- Two cable bundles rise side by side from a welding robot's turning head to its shoulder motor. This part holds them upright and apart.
- It screws to a flat upright pad with two M6 threads. Datum: the upper, forward thread. The second lies 30 to the rear and 22 lower.
- Both bundles must be tied at two heights, 113 and 208 above the datum. They run 8 to either side of a line 46 to the rear of it.
- They lie against the side that faces the pad.
- Cables tug with up to 50 N in any direction at the upper tie.
- Ties are cut and renewed in service.
- 900 a year.

Everything lies in one plane, so this is a flat plate: laser cut, with no bend.

It starts as a foot round the two 6.6 holes, slants to the rear, and goes on as an upright strip 48 wide. At each tie height it has three slots, 6 × 12 and 15 apart. Each bundle lies between two of them and gets a loop of its own, so one can be untied without the other.

The worst tug is square to the plate. The slanting neck, about 29 wide, is the weakest place: 50 N × 175 mm = 8.8 N m on 29 × 6² / 6 = 174 mm³ gives 50 MPa. S355 at 6 mm thick carries that easily, even when shaken all day.

Rounded corners and zinc plating complete it.

All edges, those of the slots too, are broken by 0.5, ahead of plating. Left sharp from the laser, they would saw at ties and cables and cut the hands that renew the ties.

The model, in CadQuery:

```python
"""Cable stay. x points forward and y down; the datum thread is at (-140, -262), and the face at z = 0 lies on the pad."""

import cadquery as cq

CLEAR = {3: 3.4, 4: 4.5, 5: 5.5, 6: 6.6, 8: 9, 10: 11, 12: 13.5}
STAY_SCREWS = [(-140, -262), (-170, -240)]
STAY_TIES = [(-186, -375), (-186, -470)]
STAY_BREAK = 0.5  # chamfer on all cut edges, before plating: ties and cables bear on them, and hands meet them

# corners: (x, y, radius)
CORNERS = [(-184, -228, 6), (-156, -228, 8), (-128, -252, 8), (-128, -290, 8), (-162, -333, 12), (-162, -495, 5), (-210, -495, 5), (-210, -328, 8), (-166, -292, 8), (-184, -262, 8)]
THICKNESS = 6

# A flat blank with its screw holes and tie slots
piece = (
    cq.Workplane("XY")
    .polyline([(x, y) for x, y, r in CORNERS])
    .close()
    .pushPoints(STAY_SCREWS)
    .circle(CLEAR[6] / 2)
    .pushPoints([(x + dx, y) for x, y in STAY_TIES for dx in (-15, 0, 15)])
    .slot2D(12, 6, 90)
    .extrude(THICKNESS)
)

for x, y, r in CORNERS:
    piece = piece.edges(cq.selectors.NearestToPointSelector((x, y, THICKNESS / 2))).fillet(r)

# the rims of both faces, slots and holes too
result = piece.faces("|Z").edges().chamfer(STAY_BREAK)
```
